- Purpose: sweep dirt and algae film off pool tiles towards a suction slot, without scratching liners.
- Core it is worn on: 48.8 mm across, 128 long, with one row of six studs, 22.8 apart. Necks are 3 mm, heads 4.6 mm, undersides of the heads at radius 27.2.
- The shaft stays in the robot when the mat is changed, so it must go on from the side, by hand.
- Floor: 45 mm below the axis; the tips must just touch.
- Nearest wall: 47.9 mm behind the axis.
- Free length between fixed end faces: 138 mm. The end studs stand 11.5 mm from the face at the robot's middle and 12.5 mm from the outer one.
- Turns at 194 rpm, both ways, with 0.43 N m.
- Chlorine, salt, 5 to 40 °C; 60,000 a year.

Since the shaft stays in place, a closed sleeve couldn't be fitted. The mat is split along its length and wrapped round the core. Its two edges meet in interleaved tabs, each with a 3 mm eye that buttons over a stud.

Silicone stays soft in chlorine and cold water. The mat is pressed round, in the shape it has on the core, between four outer segments that each draw off four rows of blades. The wall is 3.1 mm, and its bore is 1 mm under the core, so it sits tight.

There are 16 rows of blades, each slit into six flaps 20 mm long, so that one flap can bend over a pebble while the rest keep sweeping. Blades are 2.7 mm thick at the root and thin towards the tip. Stretched on, they pass the floor line by a little under 1 mm.

The part in CadQuery (millimetres):

```python
"""Brush mat. Wrapped round the core. Its two ends meet on +x in interleaved tabs, each with an eye for a stud."""

import cadquery as cq

ROLLER_D = 91.2
ROLLER_L = 134
MAT_R, CORE_R = 27, 24.4
BLADES, FLAPS, SLIT = 16, 6, 2.8
MAT_GRIP = 0.5
STUD_D = 3
MAT_TAB = 3
MAT_GAP = 0.8

FLAP_PITCH = (ROLLER_L + SLIT) / FLAPS
FLAP_L = FLAP_PITCH - SLIT
STUDS = [(k + 0.5) * FLAP_PITCH - SLIT / 2 for k in range(FLAPS)]  # along the mat
BLADE = [(MAT_R - 1, -1.5), (35, -0.4), (ROLLER_D / 2 - 0.3, 3.4), (ROLLER_D / 2 - 0.9, 4.7), (34.6, 1.5), (MAT_R - 1, 1.2)]

blade = (
    cq.Workplane("XY")
    .polyline(BLADE)
    .close()
    .extrude(FLAP_L)
    .edges(cq.selectors.NearestToPointSelector((*BLADE[1], FLAP_L / 2)))
    .fillet(14)
    .edges(cq.selectors.NearestToPointSelector((*BLADE[4], FLAP_L / 2)))
    .fillet(12)
)
ring = cq.Workplane("XY").polarArray(0, 180 / BLADES, 360, BLADES).eachpoint(lambda loc: blade.val().moved(loc))

mat = cq.Workplane("XY").circle(MAT_R).circle(CORE_R - MAT_GRIP).extrude(ROLLER_L)

seam = [
    ((-1) ** k * (MAT_TAB + MAT_GAP / 2), z + s * (FLAP_PITCH / 2 + (k == (FLAPS - 1) * (s > 0))))
    for k, z in enumerate(STUDS)
    for s in (-1, 1)
]
for a, b in zip(seam, seam[1:]):
    corner = (CORE_R - 3, min(a[0], b[0]) - MAT_GAP / 2, a[1] - MAT_GAP / 2)
    gap = cq.Workplane("XY", origin=corner).box(
        MAT_R + 0.01 - (CORE_R - 3),
        abs(b[0] - a[0]) + MAT_GAP,
        b[1] - a[1] + MAT_GAP,
        centered=False,
    )
    mat = mat.cut(gap)

eyes = (
    cq.Workplane("YZ", origin=(CORE_R - 3, 0, 0))
    .pushPoints([(0, z) for z in STUDS])
    .circle(STUD_D / 2)
    .extrude(6)
)
mat = mat.cut(eyes)

for z in STUDS:
    mat = mat.union(ring.translate((0, 0, z - FLAP_L / 2)))

result = mat
```
